Behind the right half of a floor robot's sliding bumper goes a spring that returns it after each knock. From a datum on the floor under the robot's centre (x forward, y left, z up), the chassis offers a flat boss at z 40.3 mm with a hole for one 2.2 mm screw at x 140.5, y -10, and two ribs 1.8 mm thick, centred at y -7 and -16.2, whose front faces lie at x 147 up to z 37.5; the bumper's inner wall is an arc of 160 mm radius, free to be touched between z 30 and 38 from y -17 to -45, and moves back 3.5 mm. The spring should just touch the wall at rest and push with about 1.5 N at full travel, for some 200,000 knocks in dusty indoor air; 60,000 are needed a year.

A soft push over 3.5 mm in so little depth suits a flat cantilever. I stamp it from hard stainless 301 strip, 0.3 mm thick, which needs no coating.

The blade is 6.5 mm high. Its root lies against the two ribs, and from there an arm of 26.5 mm leans 14.5° forward to the bumper, so that its tip just touches the wall at rest. At 14° it would end 0.2 mm short and leave the bumper loose by that much. Bending starts at the outer rib, 26.6 mm from the tip, so the rate is 3EI/L³ = 0.44 N/mm and the force at full travel 1.55 N. The stress there is 1.55 × 26.6 / 0.0975 = 420 MPa, well below yield for hard strip; the life is still to be tested.

A tab 10 mm wide bends back from the top edge onto the boss, with a 2.4 mm hole for the screw. One screw alone would let the spring turn under a load 34 mm to its side; the ribs prevent that. The bends have inside radii of 1.8 and 3.6 mm, at least six thicknesses.

The model, in OpenSCAD:

```openscad
// Right leaf.

$fn = 96;

LEAF_X = 147;
LEAF_Y = [5, 17];
LEAF_Z = [31, 37.5];
LEAF_T = 0.3;
LEAF_ARM = 26.5;
LEAF_TURN = 14.5;
LEAF_BEND = 1.8;
LEAF_SCREW = [140.5, 10];
LEAF_TAB = 10;
LEAF_SEAT = LEAF_Z[1] + 1 + LEAF_BEND;
eps = 0.01;

function polar(r, angle) = r * [cos(angle), sin(angle)];

function reversed(points) = [for (i = [len(points) - 1 : -1 : 0]) points[i]];

// The path a, b, c, rounded by r at b and shifted to its left by d.
function side(a, b, c, r, d) =
    let (
        u = (b - a) / norm(b - a),
        v = (c - b) / norm(c - b),
        heading = atan2(u[1], u[0]),
        turn = atan2(cross(u, v), u * v),
        bend = sign(turn) * r,
        centre = b - u * r * tan(abs(turn) / 2) + bend * [-u[1], u[0]],
        steps = ceil($fn * abs(turn) / 360)
    )
    [
        a + d * [-u[1], u[0]],
        for (i = [0 : steps]) centre + polar(d - bend, heading + 90 + turn * i / steps),
        c + d * [-v[1], v[0]]
    ];

// A strip of sheet, seen on edge, with one bend.
module strip(a, b, c, r) {
    polygon(concat(
        side(a, b, c, r, -LEAF_T / 2),
        reversed(side(a, b, c, r, LEAF_T / 2))
    ));
}

module rod(x, y, d, z0, z1) {
    translate([x, y, z0])
        cylinder(d = d, h = z1 - z0);
}

// The left one. Its tab is screwed to the chassis, and its arm presses the bumper forward.
module leaf_spring() {
    y0 = LEAF_Y[0];
    y1 = LEAF_Y[1];
    z0 = LEAF_Z[0];
    z1 = LEAF_Z[1];
    middle = LEAF_X + LEAF_T / 2;
    knee = [middle, y1 + 1];

    difference() {
        union() {
            translate([0, 0, z0])
                linear_extrude(z1 - z0)
                    strip([middle, y0], knee, knee + polar(LEAF_ARM, 90 - LEAF_TURN),
                          2 * LEAF_BEND + LEAF_T / 2);

            translate([0, y0 + LEAF_TAB, 0])
                rotate([90, 0, 0])
                    linear_extrude(LEAF_TAB)
                        strip([middle, z1 - eps],
                              [middle, LEAF_SEAT + LEAF_T / 2],
                              [LEAF_X - LEAF_TAB, LEAF_SEAT + LEAF_T / 2],
                              LEAF_BEND + LEAF_T / 2);
        }
        rod(LEAF_SCREW[0], LEAF_SCREW[1], 2.4, z1, z1 + 5);
    }
}

mirror([0, 1, 0])
    leaf_spring();
```
